Two thin-section wheel bearings sit on a fixed spindle of 99.95 mm, and something must keep their inner rings apart while a flange clamps the whole stack with up to 50 kN. The inner rings have a 100 bore and faces reaching out to 108. The outer rings rest on shoulders 44 mm apart in a hub that turns round the spindle, with a bore of 119 between them. It is sealed in, dry and out of reach. We build 60 wheels a year, one piece in each.

This is a plain ring, and its length is what matters. It must equal the 44 mm between the hub's shoulders, or the clamp would load the bearings against each other. I turn it from S355 tube, from both ends.

The bore is 100.2, so it slides over the spindle and leaves the centring to the bearings. The outside is 107. That keeps it on the inner rings' faces, which end at 108, and 6 mm clear of the turning hub.

The wall of 3.4 mm has a section of about 1,110 mm², so 50 kN press it with 45 MPa. It shortens by only about 0.01 mm. The bore is chamfered 0.5 at both ends, so it starts easily on the spindle and keeps off the corner of each ring.

The model, in CadQuery:

```python
"""Wheel spacer. The reducer's flange clamps both inner rings and this against the spindle's shoulder; with the narrowest rings it still stands 0.2 off the spindle's end."""

import cadquery as cq

TYRE_WIDE = 70
TYRE_HALF = TYRE_WIDE / 2
WHEEL_BEARING = (100, 125, 13)
LEAD_IN = 0.5

WHEEL_SEAT = TYRE_HALF - WHEEL_BEARING[2]

result = (
    cq.Workplane("XY")
    .workplane(offset=-WHEEL_SEAT)
    .circle(WHEEL_BEARING[0] / 2 + 3.5)
    .circle(WHEEL_BEARING[0] / 2 + 0.1)
    .extrude(2 * WHEEL_SEAT)
    .edges("%CIRCLE")
    .edges(cq.selectors.RadiusNthSelector(0))
    .chamfer(LEAD_IN)
)
```
